- Four of these hold an air cylinder's aluminium housing between two steel plates.
- Datum: top face of the base plate, z = 0.
- Base plate: 7 mm thick, with an M5 thread right through.
- Collar: on the base plate, round the rod's foot; 5 mm high, 5.1 mm bore, 7.8 mm outside. The rod must press it down.
- Housing: 115 mm long, with an 8 mm channel round each rod. It is lowered over the rods once they are tight.
- Top plate: underside at z = 115. An M4 screw comes down through it to z = 108.8. The plate must clamp the housing, not the rod.
- When the drive is opened, its springs lift the top plate by 1.5 mm before they are caged. The screw must still hold then.
- Load: 1,484 N of air thrust at 7 bar, shared by four: 371 N.
- Air side, bake-out at 200 °C; 2,000 a year.

The rod is a long spacer with a thread at each end, turned from 7 mm bright bar in 303, which cuts freely. In the 8 mm channel it has 0.5 mm all round.

- **Foot:** an M5 stud 11.5 mm long passes the 5 mm collar and enters the plate by 6.5 mm. The shoulder clamps the collar. The thread's stress area, about 14.2 mm², sees 371/14.2 = 26 MPa.
- **Length:** the 109.5 mm shank ends at z = 114.5, 0.5 mm below the top plate. The screw therefore pulls the plate onto the housing.
- **Head:** an M4 thread 8 mm deep. The screw engages 5.7 mm, and 4.2 mm is left when the springs have lifted the plate.
- **Spanner square:** four flats, 6 mm across, centred 18 mm above the shoulder. They are used before the housing goes on. Their ends run out in a 3 mm radius, which the cutter leaves and which avoids a sharp notch.

The part in CadQuery (millimetres):

```python
"""Tie rod. Here z = 0 is its shoulder, 5 mm above the top face of the base plate."""

import cadquery as cq

CORE = {2: 1.6, 3: 2.5, 4: 3.3, 5: 4.2}
HOUSING_L = 115
TIE_D = 7
TIE_GAP = 0.5
COLLAR_H = 5
TIE_L = HOUSING_L - COLLAR_H - TIE_GAP
STUD_L = 11.5
TIE_TAP = 8
TIE_DRILL = 11
FLATS, FLATS_AT, FLATS_L, FLATS_R = 6, 18, 5.5, 3


def tapped(wp, d, depth, core, drilled):
    """Blind threads at the current locations."""
    return wp.cboreHole(core, d, depth, drilled)


body = (
    cq.Workplane("XY")
    .circle(TIE_D / 2)
    .extrude(TIE_L)
    .edges("%CIRCLE")
    .chamfer(0.3)
    .faces("<Z")
    .workplane()
    .circle(5 / 2)
    .extrude(STUD_L)
    .faces("<Z")
    .edges()
    .chamfer(0.6)
)
body = tapped(body.faces(">Z").workplane(), 4, TIE_TAP, CORE[4], TIE_DRILL)

for side in ("XZ", "YZ"):  # spanner square
    slots = (
        cq.Workplane(side)
        .pushPoints([(-FLATS / 2 - FLATS_R, FLATS_AT), (FLATS / 2 + FLATS_R, FLATS_AT)])
        .slot2D(FLATS_L + 2 * FLATS_R, 2 * FLATS_R, 90)
        .extrude(TIE_D, both=True)
    )
    body = body.cut(slots)

result = body
```
